We need a dark accent for the right side of a toy robot's white chest, 100,000 a year. The factory cannot paint.

Datum: the robot's middle plane and the floor; x to its left, z up, in mm. The chest has a recess for you, 0.7 deep, with corners at (-18, 212.5), (-21, 217), (-38.4, 223.6), (-35, 217) and (-29.8, 208.8). Corner radii are 1, and 1.5 at (-38.4, 223.6). A 3.1 hole runs straight back through the wall at (-28, 215.5); its sleeve ends 5 behind the chest's surface.

The chest is curved. Control points of its surface, as half width and depth in front of the seam: at z 207 (32.5, 0), (31.5, 13), (27, 19), (12, 27), (0, 28); at z 223 (41, 0), (40, 16), (34, 24), (13, 32), (0, 33).

Children will pick at its edge, and it must stay on for good.

The colour has to be in the material, so this is its own moulding in dark ABS, which also melts well for staking.

The outline is the recess's, 0.1 mm smaller all round so that it drops in. Back and front both follow the chest's surface. The back is shaped to stop 0.05 mm short of the recess floor. The front stands 0.8 mm proud, which makes the piece 1.45 mm thick and lets it read as a raised rib. Its front edge is rounded to 0.4 mm all round. Along the top, where the chest leans forward, a plain edge would be a lip of about 60° or less, sharp to a child's finger and easy for a nail to hook. The rounding ends above the chest's surface, so the gap round the trim stays 0.1 mm.

One 3 mm peg points straight back through the hole. It is moulded about 6.6 mm long, measured from the chest's surface. The last 1.6 mm is melted into a head 4.2 mm across and 0.8 mm high behind the sleeve. A fingernail then pulls against a formed head and not against glue, and the five-sided recess keeps the trim from turning, so one peg is enough.

The part in FreeCAD (millimetres):

```python
"""Right rib trim."""

import math
import FreeCAD as App
import Part
from FreeCAD import Vector

DRAFT = 1.8  # degrees
FIT = 0.1  # between mouldings that lie still
RECESS = 0.7  # depth of a trim's seat
PEG, PEG_L, PEG_HEAD = 3, 5, (4.2, 0.8)  # the heat-staked pegs of trims
NECK_Z = 290


def tan(degrees):
    return math.tan(math.radians(degrees))


def outline(points, h, r, inset=0):
    """A polygon across the y axis at h, moved inward by inset, with corners of radius r. A point may carry a radius of its own."""
    flat = [complex(*p[:2]) for p in points]
    sides = list(zip(flat, flat[1:] + flat[:1]))
    turn = math.copysign(1, sum((a.conjugate() * b).imag for a, b in sides))
    ways = [(b - a) / abs(b - a) for a, b in sides]
    corners = []
    for k, p in enumerate(flat):
        come, go = ways[k - 1], ways[k]
        bend = math.atan2((go / come).imag, (go / come).real)
        p += 1j * turn * inset * (come + go) / (1 + math.cos(bend))
        radius = points[k][2] if len(points[k]) > 2 else r
        radius = max(radius - inset * math.copysign(1, bend * turn), 0.3)
        back = radius * math.tan(abs(bend) / 2)
        middle = p + (go - come) / abs(go - come) * radius * (1 / math.cos(bend / 2) - 1)
        corners.append([Vector(q.real, h, q.imag) for q in (p - come * back, middle, p + go * back)])
    edges = []
    for a, b in zip(corners, corners[1:] + corners[:1]):
        edges.append(Part.Arc(*a).toShape())
        edges.append(Part.makeLine(a[-1], b[0]))
    return Part.Wire(edges)


def slab(points, h0, h1, r, inset=0):
    """A polygon extruded from h0 to h1."""
    return Part.Face(outline(points, h0, r, inset)).extrude(Vector(0, h1 - h0, 0))


def depth(skin, at):
    """Where a line along the y axis leaves the skin at the front."""
    line = Part.makeLine(Vector(at[0], -70, at[1]), Vector(at[0], -1, at[1]))
    return min(v.Y for v in line.common(skin).Vertexes)


def mix(a, b, f):
    return [p + (q - p) * f for p, q in zip(a, b)]


def eased(nodes, soft):
    """Nodes with one more on each side of every corner, so that a spline rounds it over the length soft only."""
    def near(a, b):
        return mix(a, b, min(soft * math.sqrt(len(a) / 3) / math.dist(a, b), 1 / 3))

    out = [nodes[0]]
    for a, b, c in zip(nodes, nodes[1:], nodes[2:]):
        out += [near(b, a), b, near(b, c)]
    return out + [nodes[-1]]


def moved_in(net, inset):
    """The net of points (s, u, h), with each facet and both end caps moved inward by inset."""
    out = []
    for i, row in enumerate(net):
        out.append([])
        for j, p in enumerate(row):
            downs = [(net[k][j] - p) * (k - i) for k in (i - 1, i + 1) if 0 <= k < len(net)]
            alongs = [(row[k] - p) * (k - j) for k in (j - 1, j + 1) if 0 <= k < len(row)]
            normals = [(a.cross(d).normalize(), 0.25) for d in downs for a in alongs]
            if len(downs) == 1:
                cap = (row[-1] - row[0]).cross(row[len(row) // 2] - row[0]).normalize()
                normals.append((cap * (-1 if i else 1), 1))
            shift = Vector(0, 0, 0)
            for _ in range(12):
                for n, share in normals:
                    n_free = Vector(n.x, n.y, 0) if len(alongs) == 1 else n
                    shift = shift + n_free * ((inset - n.dot(shift)) / n.dot(n_free) * share)
            out[-1].append(p + shift)
    return out


def half_body(rows, inset=0, soft=(4, 4), sections=36):
    """The front half of a link, lofted through rows (s, u, (u, h), ..., u): s runs along z, u along x and h from the parting toward the front.
    A third value lifts a point along s. soft: how far the corners between rows and between points are rounded.
    With inset it is the room inside, which runs on past the parting."""
    net = [[Vector(s + sum(p[2:]), p[0], p[1]) for p in ((first, 0), *points, (last, 0))] for s, first, *points, last in rows]
    for end, way in ((0, 1), (-1, -1)):
        net[end] = [p + Vector(way * p.z * tan(DRAFT), 0, 0) for p in net[end]]
    if inset:
        net = moved_in(net, inset)
        past = 0.6 + inset / 8
        for row in net:
            first = row[0] + (row[0] - row[1]) * (past / row[1].z)
            last = row[-1] + (row[-1] - row[-2]) * (past / row[-2].z)
            row[0], row[-1] = first, last
    columns = eased([[c for p in column for c in (p.x, p.y, p.z)] for column in zip(*net)], soft[1])
    fine = eased([[c for column in columns for c in column[3 * i : 3 * i + 3]] for i in range(len(net))], soft[0])
    for _ in range(4):
        fine = [fine[0], *(mix(a, b, f) for a, b in zip(fine, fine[1:]) for f in (0.25, 0.75)), fine[-1]]
    run = [0]
    for a, b in zip(fine, fine[1:]):
        run.append(run[-1] + sum(math.dist(a[k : k + 3], b[k : k + 3]) for k in range(0, len(a), 3)))
    knots = [float(k) for k in range(len(columns) - 2)]
    mults = [4] + [1] * (len(columns) - 4) + [4]

    def section(s):
        i = next((k for k, length in enumerate(run) if length > s), len(run) - 1)
        flat = mix(fine[i - 1], fine[i], (s - run[i - 1]) / (run[i] - run[i - 1]))
        poles = [Vector(b, -c, a) for a, b, c in zip(flat[::3], flat[1::3], flat[2::3])]
        curve = Part.BSplineCurve()
        curve.buildFromPolesMultsKnots(poles, mults, knots, False, 3)
        return Part.Wire([curve.toShape(), Part.makeLine(poles[-1], poles[0])])

    for count in range(sections, sections + 12):  # even steps; only a cubic loft is free of ripples
        body = Part.makeLoft([section(run[-1] * k / count) for k in range(count + 1)], True, False, False, 8)
        if body.Faces[0].Surface.VDegree <= 3:
            return body


def both_sides(rows):
    """Rows (s, half width, (u, h), ...) from the side to the middle, completed by their mirror image."""
    return [(s, -wide, *((-p[0], *p[1:]) for p in points), *(p for p in points[::-1] if p[0]), wide) for s, wide, *points in rows]


def trim(skin, points, r, proud=0.5):
    """The part of a skin, between two insets, that lies within points."""
    return slab(points, -1, -70, r, FIT).common(skin(-proud)).cut(skin(RECESS - 0.05))


def peg(skin, at):
    """A staked peg with its head, from the skin inward."""
    body = skin()
    h = depth(body, at)
    head, high = PEG_HEAD
    inward = Vector(0, 1, 0)
    shank = Part.makeCylinder(PEG / 2, 4 + PEG_L, Vector(at[0], h - 4, at[1]), inward)
    end = Part.makeCylinder(head / 2, high, Vector(at[0], h + PEG_L, at[1]), inward)
    return shank.fuse(end).common(body)


CHEST_ROWS = [
    (196, 29, (28, 11.5), (24, 17.5), (12, 23), (0, 24)),
    (207, 32.5, (31.5, 13), (27, 19), (12, 27), (0, 28)),
    (223, 41, (40, 16), (34, 24), (13, 32), (0, 33)),
    (234, 45, (44, 16, 6), (37, 25, 9), (12, 34), (0, 35)),
    (243, 45, (43, 16, 8), (33, 28, 11), (13, 39.5), (0, 40.5)),
    (263, 41, (40, 17, 2), (31, 27, 3), (13, 36.5), (0, 37.5)),
    (281, 36.3, (35.5, 14), (27, 21.5), (12, 28.5), (0, 29.5)),
    (NECK_Z, 29, (28, 10), (23, 16), (11, 19), (0, 19.5)),
]


def chest_loft(inset=0):
    return half_body(both_sides(CHEST_ROWS), inset, soft=(5, 7))


RIB_TRIM, RIB_PEG = [(18, 212.5), (21, 217), (38.4, 223.6, 1.5), (35, 217), (29.8, 208.8)], (28, 215.5)
RIB_ROUND = 0.4  # of the front edge, which children pick at


def make_left_rib_trim():
    rib_trim = trim(chest_loft, RIB_TRIM, 1, 0.8).fuse(peg(chest_loft, RIB_PEG)).removeSplitter().Solids[0]
    curved = [f for f in rib_trim.Faces if isinstance(f.Surface, Part.BSplineSurface)]
    front = min(curved, key=lambda f: f.CenterOfMass.y)  # the other curved face is the back
    return rib_trim.makeFillet(RIB_ROUND, front.Edges)


part = make_left_rib_trim()

result = part.mirror(Vector(0, 0, 0), Vector(1, 0, 0))
Part.show(result)
```
